Requirements for the cap of a children's marker, 200,000 a year. z runs forward from the barrel's end face, which the cap meets; the barrel is 9.1 mm across.

- The nose is 7.5 mm across up to z = 3, then narrows to 7.24 mm at z = 11. Its thin front lip keeps that size to z = 13.2 and ends at 13.5. The cap must seal on this lip for six months' storage.
- A round groove at z = 1.8, 0.16 mm deep, is there for a click.
- The nib, 5 mm across, reaches z = 21.7 and must touch nothing.
- If a child swallows the cap, air must still pass: ISO 11540.
- It should clip to a pocket and not roll off a table.
- A child pulls it off by hand, many times.
- The cap may be up to 40 mm long.

Sealing the nib and letting air through a swallowed cap pull against each other, so I separate them along the length. The seal is a land of 7.1 mm from z = 12.3 on, 0.14 mm tight on the lip. The air way is a cut in the side from z = 5.5 to 10, behind the seal. It opens about 1.45 × 4.5 = 6.5 mm² into the bore, under the clip, where a finger or throat can't easily cover it. Its air flow is to be tested.

Polypropylene lets the clip flex and the cap be stripped off its core over three small pips. These overlap the nose by 0.14 mm and click into its groove.

The outside tapers from 9.7 mm to a slanted end plate, which bends round into the clip. The clip is 3.6 × 1.3 mm, with a small pip that grips cloth, and it also stops the marker rolling. Two slides meeting in the clip's plane form the outside. The cap is about 32 mm long, with room round the nib.

CAD program (CadQuery, mm):

```python
"""Marker cap. A tapered cap with a slanted end plate, which bends round into the clip."""

import math
import cadquery as cq

PLAY = 0.1
MARKER_WALL = 1.0
CAP = [(4.85, 0), (4.8, 10), (4.55, 18), (3.8, 26), (2.6, 33)]  # r, z
CAP_SLANT, CAP_END_Z, CAP_PLATE = 33, 29.6, (9.4, 6.6, 1.6)
CLIP_Y, CLIP_W, CLIP_T, CLIP_END_Z, CLIP_BEND_R = 6.0, 3.6, 1.3, 5, 2.5
CAP_SEAT_R, PLUG_L, NOSE_L, NECK_Z = 3.8, 3, 13.5, 11  # from NECK_Z on, the nose is a thin lip
SEAL_R = 3.55
SEAL_Z = 12.3
PIP, PIP_Z, PIP_R = 0.14, 1.8, 1.2  # three pips in the cap snap into a groove of the nose
VENT_Y, VENT_Z = 3.45, (5.5, 10)  # air way that opens 6.5 mm2 into the bore, for ISO 11540: in at the mouth, out under the clip

slant = math.radians(CAP_SLANT)
CAP_END = cq.Plane((0, 0, CAP_END_Z), (1, 0, 0), (0, -math.sin(slant), math.cos(slant)))  # the middle of the slanted plate


def beyond_end(offset=0):
    """All that lies above the slanted plane."""
    return cq.Workplane(CAP_END).workplane(offset=offset).rect(40, 40).extrude(20)


def cap_bore():
    pips = (
        cq.Workplane(origin=(0, 0, PIP_Z))
        .polarArray(CAP_SEAT_R - PLAY / 2 - PIP + PIP_R, 90, 360, 3)
        .sphere(PIP_R)
    )
    return (
        cq.Workplane("XZ")
        .polyline([(0, 0), (CAP_SEAT_R + 0.15, 0), (CAP_SEAT_R, 0.4), (CAP_SEAT_R, PLUG_L), (SEAL_R + 0.17, NECK_Z), (SEAL_R, SEAL_Z), (SEAL_R, NOSE_L + 0.5),
                   *[(r - MARKER_WALL - 0.1, z) for r, z in CAP[2:]], (0, CAP[-1][1])])
        .close()
        .revolve(360, (0, 0, 0), (0, 1, 0))
        .cut(beyond_end(-CAP_PLATE[2] / 2 - 0.1))
        .cut(pips)
    )


corner = (-CLIP_Y, CAP_END_Z - CLIP_Y * math.tan(slant))

cap = (
    cq.Workplane("XZ")
    .moveTo(*CAP[0])
    .spline(CAP[1:], includeCurrent=True)
    .lineTo(0, CAP[-1][1])
    .lineTo(0, 0)
    .close()
    .revolve(360, (0, 0, 0), (0, 1, 0))
    .faces("<Z").edges().fillet(0.4)
    .cut(beyond_end())
)

# the vent under the clip; it lies outside the seal
vent = (
    cq.Workplane("YZ")
    .center(-VENT_Y - CLIP_Y / 2, (VENT_Z[0] + VENT_Z[1]) / 2)
    .rect(CLIP_Y, VENT_Z[1] - VENT_Z[0])
    .extrude(-CLIP_Y)
    .edges("|X").fillet(0.2)
)

plate = (
    cq.Workplane(CAP_END)
    .workplane(offset=-CAP_PLATE[2] / 2)
    .center(0, -0.7)
    .slot2D(CAP_PLATE[0], CAP_PLATE[1], 90)
    .extrude(CAP_PLATE[2])
    .faces("#X").edges().fillet(0.7)
)

bend = CLIP_BEND_R * math.tan((math.pi / 2 - slant) / 2)  # from the corner to the ends of the bend
clip_path = (
    cq.Workplane("YZ")
    .moveTo(-CLIP_Y, CLIP_END_Z)
    .lineTo(corner[0], corner[1] - bend)
    .tangentArcPoint((corner[0] + bend * math.cos(slant), corner[1] + bend * math.sin(slant)), relative=False)
    .lineTo(0, CAP_END_Z)
    .wire()
)
clip = (
    cq.Workplane(origin=(0, -CLIP_Y, CLIP_END_Z))
    .slot2D(CLIP_W, CLIP_T)
    .sweep(clip_path)
    .faces("<Z").edges().fillet(0.5)
)

# the pip that grips a pocket
clip_pip = cq.Workplane(origin=(0, 0.4 - CLIP_Y, CLIP_END_Z + 1.6)).sphere(0.6)

result = cap.cut(vent).union(plate).union(clip).union(clip_pip).cut(cap_bore())
```
